Each output shaft of a worm gear reducer has one blind end, where this part closes the housing bore against dust, keeps the bearing grease in and backs up the cup of a 70 × 125 mm tapered roller bearing. From the flat housing face, the 125 mm H7 bore leads 13 mm in to the cup, whose rollers turn inside 103 mm and whose shaft ends level with it; a 1 mm shim, ground at assembly to set the end play, lies on the face, which has six M10 tapped holes on a 158 mm circle, one straight above the axis. The cup pushes outward with up to 4 kN (2 kN gear side thrust, the rest from the tapered rollers), fitters must grease the bearing from outside through an M6 nipple screwed in radially, 30° from upright, and 50 parts are needed a year.

The part is a lid that also holds a bearing cup in place. At 50 a year it is turned from a sawn slice of S235, with no tooling to pay for.

The spigot is 14 mm long: 13 mm down to the cup plus the 1 mm shim. At 124.95 mm diameter it slips into the bore. A 112 mm recess leaves a rim with an end face about 5.5 mm wide, which presses on the cup and stays clear of the rollers.

The recess is also the grease room. It runs 9 mm past the flange's seating face, so the 5 mm drilling from the nipple, centred in the 12 mm flange, opens fully into it. A flat flange would then have only 3 mm of metal left over the recess; the 6 mm raised boss makes it 9 mm.

Six 11 mm holes take the M10 screws, which carry 4 / 6 = 0.7 kN each. The nipple's thread sits midway between two of them.

The model, in FreeCAD:

```python
"""Blind retainer.

z = 0 is the flange face that sits on the shim, 1 mm out from the housing face; +z points away from the housing.
The nipple hole is drawn on +X. The part is fitted with that hole 30 degrees from upright, on either side,
which brings a screw hole straight above the axis.
"""

import math

import FreeCAD as App
import Part
from FreeCAD import Vector

PITCH = {4: 0.7, 6: 1, 8: 1.25, 10: 1.5, 12: 1.75, 20: 2.5, 40: 1.5}
OUT_BEARING = (70, 125, 33.25, 31, 27)
RETAINER_T = 12
SPIGOT_PLAY = 0.05
SCREWS = 6
SCREW_CLEAR = 11
OUT_RETAINER_D, OUT_CIRCLE, OUT_BOSS_D, BLIND_H = 192, 158, 128, 18
OUT_SPIGOT = 14
OUT_RECESS_D = 112
OUT_RECESS_Z = 9
NIPPLE_M = 6
NIPPLE_DEPTH = 8


def disc(d, z0, z1):
    return Part.makeCylinder(d / 2, z1 - z0, Vector(0, 0, z0))


def rims(part, *places):
    """The circular edges at these (diameter, z) places."""
    return [e for e in part.Edges if isinstance(e.Curve, Part.Circle)
            and any(abs(e.Curve.Radius - d / 2) < 0.01
                    and (e.Curve.Center - Vector(0, 0, z)).Length < 0.01 for d, z in places)]


def screw_circle(d):
    angles = [math.radians(90 + i * 360 / SCREWS) for i in range(SCREWS)]
    return [(d / 2 * math.cos(a), d / 2 * math.sin(a)) for a in angles]


def nipple_hole(d, depth):
    """A radial hole from the rim inwards; its tool starts 1 mm outside the rim."""
    start = Vector(OUT_RETAINER_D / 2 + 1, 0, RETAINER_T / 2)
    return Part.makeCylinder(d / 2, depth + 1, start, Vector(-1, 0, 0))


spigot_d = OUT_BEARING[1] - SPIGOT_PLAY
retainer = disc(OUT_RETAINER_D, 0, RETAINER_T)
retainer = retainer.fuse(disc(spigot_d, -OUT_SPIGOT, 0))
retainer = retainer.fuse(disc(OUT_BOSS_D, RETAINER_T, BLIND_H)).removeSplitter()
retainer = retainer.makeFillet(4, rims(retainer, (OUT_BOSS_D, BLIND_H)))
retainer = retainer.makeFillet(1.5, rims(retainer, (OUT_BOSS_D, RETAINER_T)))
retainer = retainer.makeFillet(2, rims(retainer, (OUT_RETAINER_D, RETAINER_T)))
retainer = retainer.makeChamfer(1, rims(retainer, (spigot_d, -OUT_SPIGOT)))
retainer = retainer.cut(disc(OUT_RECESS_D, -OUT_SPIGOT, OUT_RECESS_Z))  # grease room
for x, y in screw_circle(OUT_CIRCLE):
    retainer = retainer.cut(Part.makeCylinder(SCREW_CLEAR / 2, RETAINER_T + 2, Vector(x, y, -1)))
retainer = retainer.cut(nipple_hole(NIPPLE_M, NIPPLE_DEPTH))
retainer = retainer.cut(nipple_hole(NIPPLE_M - PITCH[NIPPLE_M], (OUT_RETAINER_D - OUT_RECESS_D) / 2 + 1))

result = retainer
Part.show(result)
```
